Design the live conductor that links four breaker terminals inside an insulating channel. Measure y from the inner face of the channel's lip, z from the conductor's underside and x from mid-length, in mm.

- Terminals: M5 screws along y at x = ±8.9 and ±26.7, pitch up to 18.0, and z = 8.5, heads towards -y; 2 to 2.5 N m. Openings 12 wide. Forks must enter along z under loosened heads, with tips at z = 14.2 to 15.2.
- Channel: back wall at y = 10.9; lip up to z = 1.85; roof from y = 2.2 backwards. Its springy jaws, 1.2 apart at the mouth, grip stock 1.4 to 1.6 thick. The conductor slides in from one end.
- End stops at x = ±30.25.
- 63 A between any two terminals, losing at most 0.8 W; at least 10 mm² between poles.
- 100,000 a year, with longer versions off the same tool.

The loss limit points to copper: over 53.4 mm, a 7.5 × 1.5 mm spine loses 0.33 W at 63 A, and about 0.6 W with the forks and warm. Its 11.25 mm² clears the 10 mm² asked.

A progressive die makes the comb endlessly along soft ETP strip and crops it at 60 mm, so longer versions need only another crop. The forks bend up through the gap between lip and roof. These bends run along the grain, hence soft strip and a 1.2 mm inside radius, with notches reaching 0.5 mm past them.

Each fork is 11.4 mm wide with a 6 mm slot. At 18.0 mm pitch the outer screws are 0.3 mm off centre, which the openings just allow. Tips stand at z = 14.5, their front edge rolled to slip under the heads. The spine's lower end edges are rolled by 0.4 mm too, so 1.1 mm enters the 1.2 mm jaws.

Prongs total 8.1 mm² and necks 8.7 mm²; both are short.

The model, in CadQuery:

```python
"""Comb. Origin: middle of the length, in the forks' front face and the spine's underside."""

import math

import cadquery as cq

POLES = 4
PITCH = 17.8
STRIP_T = 1.5  # soft strip, as the bends run along the grain
FORK_W = 11.4  # leaves 0.3 on each side in the terminals' 12 wide openings
FORK_H = 14.5  # tips above the spine's underside
SLOT_W = 6  # passes M5 terminal screws on modules up to 18 wide
SLOT_D = 9
NECK_W = 5.8
CORNER_R = 0.4  # at the tips and under the shoulders
DIE_ROLL = 0.4  # the lead-in of the tips and of the spine's ends; on these edges only
NOTCH_R = 0.75
BEND_R = 1.2  # 0.8 x the strip
OUTER_R = BEND_R + STRIP_T
RELIEF = 0.5  # the notches reach past the bends
SPINE_L = 60
SPINE_W = 7.5  # 10 mm2 at least; it reaches the channel's back
SPINE_Y = OUTER_R + RELIEF
SCREW_Z = FORK_H - SLOT_D + SLOT_W / 2  # centre of slot root and shoulders
SHOULDER_Z = SCREW_Z - math.sqrt((FORK_W / 2) ** 2 - (NECK_W / 2) ** 2)  # shoulders meet the neck

# Spine and bend
comb = (
    cq.Workplane("YZ")
    .moveTo(SPINE_Y + SPINE_W, 0)
    .lineTo(OUTER_R, 0)
    .radiusArc((0, OUTER_R), OUTER_R)
    .lineTo(STRIP_T, OUTER_R)
    .radiusArc((OUTER_R, STRIP_T), -BEND_R)
    .lineTo(SPINE_Y + SPINE_W, STRIP_T)
    .close()
    .extrude(SPINE_L / 2, both=True)
)

# Notches between and beside the necks
notches = (
    cq.Workplane("XY")
    .rarray(PITCH, 1, POLES + 1, 1)
    .rect(PITCH - NECK_W, 2 * SPINE_Y)
    .extrude(OUTER_R)
    .edges("|Z")
    .fillet(NOTCH_R)
)
comb = comb.cut(notches)

# Rolled edge under the spine's ends
comb = comb.edges("|Y").edges("<Z").edges("<X or >X").fillet(DIE_ROLL)

# Forks
fork = (
    cq.Workplane("XZ")
    .moveTo(SLOT_W / 2, FORK_H)
    .lineTo(FORK_W / 2, FORK_H)
    .lineTo(FORK_W / 2, SCREW_Z)
    .radiusArc((NECK_W / 2, SHOULDER_Z), FORK_W / 2)
    .lineTo(NECK_W / 2, OUTER_R)
    .lineTo(-NECK_W / 2, OUTER_R)
    .lineTo(-NECK_W / 2, SHOULDER_Z)
    .radiusArc((-FORK_W / 2, SCREW_Z), FORK_W / 2)
    .lineTo(-FORK_W / 2, FORK_H)
    .lineTo(-SLOT_W / 2, FORK_H)
    .lineTo(-SLOT_W / 2, SCREW_Z)
    .threePointArc((0, FORK_H - SLOT_D), (SLOT_W / 2, SCREW_Z))
    .close()
    .extrude(-STRIP_T)
    .edges("|Y")
    .edges(">Z or >>Z[1]")
    .fillet(CORNER_R)
)
forks = (
    cq.Workplane("XY")
    .rarray(PITCH, 1, POLES, 1)
    .eachpoint(lambda loc: fork.val().moved(loc))
)
comb = comb.union(forks)

# Rolled edge across the tips
tip_roll = (
    cq.Workplane("YZ")
    .moveTo(0, FORK_H - DIE_ROLL)
    .lineTo(0, FORK_H)
    .lineTo(DIE_ROLL, FORK_H)
    .radiusArc((0, FORK_H - DIE_ROLL), -DIE_ROLL)
    .close()
    .extrude(POLES * PITCH / 2, both=True)
)
comb = comb.cut(tip_roll)

result = comb
```
